Design the rotating rear half of a robot's upper arm. Measure x forward from the elbow axis.

At x = -104 a gear wheel bolts on: spigot 60 x 5 mm, eleven M10 on an 80 mm circle, a 10 mm pin in the twelfth place, below. A 54 x 3 mm O-ring between the spigot's end and the floor of its seat, squeezed to 2.25 mm, keeps the gears' oil out. A tapered bearing, 130 x 180 x 32, sits from 183 to 215. A seal ring of 148 mm bore, 23 mm long, follows by 240. At x = 662 the next section joins: spigot 140 x 6 mm, eleven M12 on 212 mm, pin on top. A 40 mm cable liner runs through and needs a seal at the rear. The housing is 120 mm wide inside behind x = -98 and ends at 235.

Static bending, in any direction, is 3.7 kNm just behind the bearing and 3.6 near x = 400; peak torque 2,232 Nm. Hosed down; trapped water must drain. 400 yearly.

Spindle, bearing seat, arm and flange in one casting save two joints, and most of the weight lies near the elbow. Ductile iron, sand-cast round a core, gives a 190 mm tube with a 9 mm wall.

The core is held at both ends and at an opening in the side, which also lets the sand out. Beside it the tube sees 3,600,000 / 129,000 = 28 MPa.

The spindle is 104 mm across, to pass the housing. Round its 68 mm bore it sees the most: 3,700,000 / 90,200 = 41 MPa, low for iron. Spindle, bearing seat and ring seat are turned in one chucking, so they run true. Diameters rise from the rear, and bearing and ring go on from there.

The 240 mm flange is 26 mm thick and faced behind for washers. A groove near the rear face takes the liner's O-ring. Two 8 mm holes below drain the hollow.

The model, in CadQuery:

```python
"""Upper arm tube."""

from math import acos, cos, degrees, radians, sin, tan
import cadquery as cq

DRAFT, LEAD_IN, DRILL_POINT, TWIST_POINT = 1.5, 0.8, 140, 118
SHRUNK = 0.07
M5 = 0.024
GROOVE_DEPTH = 0.75
PITCH = {10: 1.5}
CLEAR = {12: 13.5}
MARK_W, MARK_LONG, MARK_DEEP = 5, 10, 2  # a pair of sync marks lines up at the zero of each axis, where the turn counts are set
PAD_H = 3
TUBE_REAR = -104
TUBE_FRONT = 662
ARM_FLANGE_R, ARM_FLANGE_T, ARM_PILOT = 120, 26, (140, 6)
ARM_RING = (212, 12, 12)  # a circle of screws: pitch circle, count and size
WASHER_LAND = 5
TUBE_R, TUBE_NECK_R, TUBE_SHOULDER, TUBE_STEP, SPINDLE_R = 95, 88, 240, 535, 52
TUBE_TRACK = (148, 2)  # a hardened ring carries the tube's seal: its bore, and its gap to the bearing
LINER_SEAT = 40.5
LINER_GROOVE = (44.8, 4)
LINER_CORE = 34
REAR_GROOVE = -90
SPINDLE_NECK = -74
ARM_DRAIN_D = 8
TUBE_DRAINS = (290, 610)
TUBE_ROOM = [(0, -190), (LINER_CORE / 2, -185), (LINER_CORE / 2, SPINDLE_NECK), (34, -50), (34, 170), (50, 235), (86, 275, 15), (86, TUBE_STEP - 2), (79, TUBE_STEP + 14), (79, 615), (62, 635), (62, 730), (0, 738)]
WINDOW, WINDOW_BEVEL = [(450, 42), (366, 42), (318, 12)], 12  # circles along the tube: place and radius
NECK_BOSS = (566, 588, 16)
HUB_PILOT = (60, 5)
HUB_RING = (80, 12, 10)
HUB_O_RING = (54, 3)
DOWEL = (10, 24)
TUBE_BEARING = (130, 180, 32)
TUBE_BEARING_X = 183


def polar(radius, angle, x=0):
    return x + radius * cos(radians(angle)), radius * sin(radians(angle))


def pinned(ring):
    """A ring whose first place takes the dowel: that place, and the screws' places."""
    pcd, count, _ = ring
    spots = [polar(pcd / 2, 90 + 360 * k / count) for k in range(count)]
    return spots[:1], spots[1:]


def turned(profile):
    """Revolves a profile of (radius, x) points about the X axis; a third number rounds the corner."""
    sketch = cq.Sketch().polygon([(p[1], p[0]) for p in [*profile, profile[0]]])
    for r, x, radius in (p for p in profile if len(p) == 3):
        sketch = sketch.reset().vertices(cq.selectors.NearestToPointSelector((x, r, 0))).fillet(radius)
    return cq.Workplane("XY").placeSketch(sketch.reset()).revolve(360, (0, 0, 0), (1, 0, 0))


def bored(plane, profile, spots=((0, 0),)):
    """Cutters with a profile of (radius, height) points, standing on a plane."""
    tool = cq.Workplane("XZ").polyline(profile).close().revolve(360, (0, 0, 0), (0, 1, 0)).val()
    return cq.Workplane(plane).pushPoints(list(spots)).eachpoint(lambda loc: tool.moved(loc), True)


def cone(point):
    """Height of a drill's point for each mm of its radius."""
    return tan(radians(90 - point / 2))


def seat(d, depth):
    """A fitted bore with its lead-in."""
    r = d / 2
    return [(0, 0.2), (r + LEAD_IN + 0.2, 0.2), (r, -LEAD_IN), (r, -depth), (0, -depth)]


def tapped(size, depth):
    r, pitch = size / 2, PITCH[size]
    drill = (size - pitch) / 2
    end = depth + 2 * pitch
    return [(0, 0), (r, 0), (r, -depth), (drill, -depth), (drill, -end), (0, -end - drill * cone(DRILL_POINT))]


def dowelled(size=DOWEL):
    """Reamed down to the drill's cone."""
    r, depth = size[0] / 2, size[1] / 2 + 0.5 + 0.6
    drill = r - 0.1
    return [(0, 0), (r, 0), (r, (r - drill) * cone(DRILL_POINT) - depth), (0, -depth - drill * cone(DRILL_POINT))]


def window_at(y, by=0):
    """The window's outline at a level, grown by some amount."""
    (x1, r1), (x2, r2), (x3, r3) = WINDOW
    a = 180 - degrees(acos((r2 - r3) / (x2 - x3)))
    big, small = r1 + by, r3 + by
    return (
        cq.Workplane("XZ", origin=(0, y, 0))
        .moveTo(x1, -big)
        .threePointArc((x1 + big, 0), (x1, big))
        .lineTo(x2, big)
        .threePointArc(polar(big, (90 + a) / 2, x2), polar(big, a, x2))
        .lineTo(*polar(small, a, x3))
        .threePointArc((x3 - small, 0), polar(small, -a, x3))
        .lineTo(*polar(big, -a, x2))
        .threePointArc(polar(big, -(90 + a) / 2, x2), (x2, -big))
        .close()
        .val()
    )


TUBE_JOURNAL_END = TUBE_BEARING_X + TUBE_BEARING[2]
TUBE_SPINDLE = [  # turned in one chucking
    (SPINDLE_R - 1, TUBE_REAR), (SPINDLE_R, TUBE_REAR + 1), (SPINDLE_R, TUBE_BEARING_X - 30),
    ((TUBE_BEARING[0] + M5) / 2, TUBE_BEARING_X - 4), ((TUBE_BEARING[0] + M5) / 2, TUBE_JOURNAL_END),
    ((TUBE_TRACK[0] + SHRUNK) / 2 - LEAD_IN, TUBE_JOURNAL_END), ((TUBE_TRACK[0] + SHRUNK) / 2, TUBE_JOURNAL_END + LEAD_IN), ((TUBE_TRACK[0] + SHRUNK) / 2, TUBE_SHOULDER), (TUBE_R, TUBE_SHOULDER),
]
TUBE_END = cq.Plane((TUBE_REAR, 0, 0), (0, 1, 0), (-1, 0, 0))
TUBE_FLANGE = cq.Plane((TUBE_FRONT, 0, 0), (0, 1, 0), (1, 0, 0))

# body, with the boss on its neck
back = TUBE_FRONT - ARM_FLANGE_T
body = turned([
    (0, TUBE_REAR), *TUBE_SPINDLE,
    (TUBE_R, TUBE_STEP, 20), (TUBE_NECK_R, TUBE_STEP + 16, 20), (TUBE_NECK_R, back - 5, 6),
    (ARM_FLANGE_R, back - 2), (ARM_FLANGE_R, TUBE_FRONT), (0, TUBE_FRONT),
])
x1, x2, r = NECK_BOSS
boss = (
    cq.Workplane("XZ", origin=((x1 + x2) / 2, 8 - TUBE_NECK_R, 0))
    .slot2D(x2 - x1 + 2 * r, 2 * r)
    .extrude(8 + PAD_H, taper=DRAFT)
    .faces("<Y").edges().fillet(2)
)
body = body.union(boss)

# room inside, and the window into it
window = cq.Solid.makeLoft([window_at(-40), window_at(19 - TUBE_R), window_at(-TUBE_R - 1, WINDOW_BEVEL)], True)
body = body.cut(turned(TUBE_ROOM)).cut(window)

# what the lathe takes off behind the flange
land = TUBE_NECK_R + WASHER_LAND
body = body.cut(turned([(land, back), (ARM_FLANGE_R + 9, back), (ARM_FLANGE_R + 9, back - 12), (land, back - 12)]))

# pilots
body = body.cut(bored(TUBE_END, seat(HUB_PILOT[0], HUB_PILOT[1] + GROOVE_DEPTH * HUB_O_RING[1])))
body = body.cut(bored(TUBE_FLANGE, seat(ARM_PILOT[0], ARM_PILOT[1] + 1)))

# hub screws and dowel
dowel, screws = pinned(HUB_RING)
body = body.cut(bored(TUBE_END, tapped(HUB_RING[2], 21), screws))
body = body.cut(bored(TUBE_END, dowelled(), dowel))

# flange screws and dowel
dowel, screws = pinned(ARM_RING)
body = body.cut(cq.Workplane(TUBE_FLANGE).pushPoints(screws).circle(CLEAR[ARM_RING[2]] / 2).extrude(-ARM_FLANGE_T - 4))
body = body.cut(bored(TUBE_FLANGE, dowelled(), dowel))

# sync mark
mark = cq.Plane((TUBE_SHOULDER + MARK_LONG, -TUBE_R, 0), (1, 0, 0), (0, -1, 0))
body = body.cut(bored(mark, [(0, 0), (MARK_W / 2, 0), (MARK_W / 2, -MARK_DEEP), (0, -MARK_DEEP - MARK_W / 2 * cone(TWIST_POINT))]))

# drains
for r, x in zip((TUBE_R, TUBE_NECK_R), TUBE_DRAINS):
    body = body.cut(cq.Workplane("XY", origin=(x, 0, -r)).circle(ARM_DRAIN_D / 2).extrude(11))

# liner seat and its groove
body = body.cut(cq.Workplane("YZ", origin=(TUBE_REAR, 0, 0)).circle(LINER_SEAT / 2).extrude(SPINDLE_NECK + 8 - TUBE_REAR))
body = body.cut(cq.Workplane("YZ", origin=(REAR_GROOVE, 0, 0)).circle(LINER_GROOVE[0] / 2).extrude(LINER_GROOVE[1]))

result = body
```
